The control head of a walk-behind truck's tiller needs a seat at the end of its swinging arm.

The arm is two upright steel plates, each 6 mm thick, with their outer faces 68 mm apart; their end edges are straight and 68 mm long. The head has a flat base of 68 x 72 mm with four M6 threads, 16 mm deep, at ±18 mm both ways from its centre. A 6 mm cable leaves the base at the centre and runs down inside the arm. The head's screws can only be reached from inside the arm.

Allow for an operator pulling 300 N in any direction at the grips, 195 mm above the base, thousands of times. Indoor use, 200 a year.

The seat is a flat 68 x 68 mm plate, laser-cut from S235 and welded onto the ends of the two arm plates. It covers their edges exactly and ties them into a box.

A sideways pull gives 300 x 195 = 58.5 N m. Across screws 36 mm apart that is 1.6 kN on each pair. Those screws stand 10 mm inside the arm plates, so the seat bends by 16 N m. At 8 mm thick, and less its two holes, it sees 28 MPa, which suits a part that is pulled so often.

Four 6.6 mm holes at ±18 let M6 screws up from inside. A 10 mm screw head leaves 5 mm to the arm plate for its weld. An M6 x 20 screw passes the plate and reaches 12 mm into the head. The cable goes through a 16 mm hole in the middle.

The part in OpenSCAD (millimetres):

```openscad
// Arm top.

$fn = 96;

bracket_t = 8;
arm_half = 34;
head_screws = [for (x = [-18, 18], y = [-18, 18]) [x, y]];
clear_m6 = 6.6;
eps = 0.01;

module holes(d, points) {
    for (p = points)
        translate([p[0], p[1], -eps])
            cylinder(d = d, h = bracket_t + 2 * eps);
}

module arm_top() {
    difference() {
        translate([-34, -arm_half, 0])
            cube([68, 2 * arm_half, bracket_t]);
        holes(16, [[0, 0]]);
        holes(clear_m6, head_screws);
    }
}

arm_top();
```
